Carries the mains power supply inside a film coater, upright beside the right wall. Supply and plate are joined on the bench and lifted in from below.

- Datum: the wall's inner face (x 0, inward positive), the floor flange (z 0) and the middle of the plate's length (y 0).
- The flange has 4.5 holes at x 19.8, y ±55, screwed from below, where no spanner reaches the inside.
- Supply: 129 × 97 × 30, 340 g. Its base has M3 threads at 105 × 77. Screws may enter by 2 at most, and the stock screw is M3 × 4.
- The deck's underside is at z 110.6. The moving carriage begins at x 68.8.
- The plate must conduct to earth through its screws.
- 200 a year.

An M3 × 4 screw that may enter by only 2 asks for a plate 2 thick, so that comes first. I use 5052 aluminium, laser-cut and folded once. It stays bare, so toothed washers under the screws can bond it to earth, and it spreads the supply's heat.

The upright leg is 150 × 104, which backs the supply and stays 6.6 under the deck. The four 3.4 holes are centred 55.8 above the floor, so the supply's lower edge clears the foot and its nuts.

The foot is 25 wide. Its two 5.4 holes, 110 apart and 15 from the upright face, take clinched M4 nuts, since nobody can hold a loose nut in there. With those over the flange's holes, the plate stands 4.8 from the wall, which leaves room for the heads of the supply's screws. The free corners are rounded at 3.

The model, in build123d:

```python
"""Supply plate. Here x 0 is the upright's outer face, which stands 4.8 inward of the wall; y and z start where the brief's do."""

from build123d import *

SIDES = (-1, 1)  # left, right
M3 = 3
M4 = 4
CLEARANCE = {3: 3.4, 4: 4.5, 5: 5.5, 6: 6.6, 8: 9}  # ISO 273, medium
CLINCH_HOLE = {3: 4.2, 4: 5.4}  # holes for self-clinching nuts and standoffs
CORNER_R = 3
BOTTOM = 40  # underside above the bench
SHEET, PLATE = 1.2, 2  # skins; brackets. Each is bent at an inside radius of one thickness
FOOT_X = 174
FLOOR = BOTTOM + SHEET
TRAY_X = 189
TRAY_Z = BOTTOM + 57
TRAY_L, TRAY_H, TRAY_FOOT, TRAY_PITCH = 150, 104, 25, 110
SUPPLY_HOLES = [(i * 52.5, j * 38.5) for i in SIDES for j in SIDES]  # threaded holes in the base, x and y


def inset(points, t):
    """The line that runs t to the right of the one through points."""
    ways = [(Vector(b) - Vector(a)).normalized() for a, b in zip(points, points[1:])]
    rights = [Vector(w.Y, -w.X) for w in ways]
    mitres = [rights[0], *((a + b) / (1 + a.dot(b)) for a, b in zip(rights, rights[1:])), rights[-1]]
    return [Vector(p) + m * t for p, m in zip(points, mitres)]


def folded(plane, points, t):
    """The section of a folded sheet that lies to the right of points."""
    line, back = [Vector(p) for p in points], inset(points, t)
    with BuildSketch(plane) as section:
        Polygon(*[(p.X, p.Y) for p in back + line[::-1]], align=None)
        for k in range(1, len(line) - 1):
            turns_right = (line[k] - line[k - 1]).cross(line[k + 1] - line[k]).Z < 0
            fillet(section.vertices().sort_by_distance(line[k])[0], 2 * t if turns_right else t)
            fillet(section.vertices().sort_by_distance(back[k])[0], t if turns_right else 2 * t)
    return section.sketch


holes = {CLEARANCE[M3]: SUPPLY_HOLES}

# it is fitted out on the bench, stands on a side flange and is screwed from below
with BuildPart() as plate:
    extrude(folded(Plane.XZ, [(TRAY_FOOT, 0), (0, 0), (0, TRAY_H)], PLATE), TRAY_L / 2, both=True)
    fillet(plate.edges().filter_by(Axis.X).group_by(Axis.Z)[-1] + plate.edges().filter_by(Axis.Z).group_by(Axis.X)[-1], CORNER_R)
    with BuildSketch(Plane.YZ), Locations((0, TRAY_Z - FLOOR)):
        for d, spots in holes.items():
            with Locations(*spots):
                Circle(d / 2)
    extrude(amount=PLATE, mode=Mode.SUBTRACT)
    with Locations((TRAY_X - FOOT_X, 0)), GridLocations(0, TRAY_PITCH, 1, 2):
        Hole(CLINCH_HOLE[M4] / 2)

result = plate.part
```
